- Shows the installer the order for tightening and loosening a heatsink's four nuts.
- Sticks to the heatsink's fin tops: folded aluminium and a flat sheet-metal tunnel, together 46.7 mm wide and 108 mm long.
- The fin tops have small notches in rows 34 mm either side of mid-length.
- A duct roof lies 0.5 mm above the fin tops.
- Warm moving air, up to about 80 °C, for the life of the server.
- 50,000 a year.

Only 0.5 mm is free above the fins, so it has to be a film. I use self-adhesive PET, 0.1 mm thick, which stands the warmth and leaves 0.4 mm under the roof.

At 46 mm wide it stays 0.35 mm inside the flat area on each side, so no edge hangs over. Its 50 mm length ends 25 mm from the middle, well short of the notches at 34 mm. That is still large enough to draw four numbered nuts legibly.

The corners are rounded to 2 mm, because a sharp corner is where moving air starts to peel a label. It is printed, then cut on a steel-rule die, which makes round corners at no extra cost.

The model, in FreeCAD:

```python
"""Label."""

import FreeCAD as App
import Part
from FreeCAD import Vector

LABEL_T = 0.1
LABEL_W, LABEL_L, LABEL_R = 46, 50, 2  # film on the fin tops, for the order of tightening

label = Part.makeBox(LABEL_W, LABEL_L, LABEL_T, Vector(-LABEL_W / 2, -LABEL_L / 2, 0))
corners = [
    e for e in label.Edges
    if abs(e.Vertexes[0].Z - e.Vertexes[-1].Z) > LABEL_T / 2
]
result = label.makeFillet(LABEL_R, corners)

Part.show(result)
```
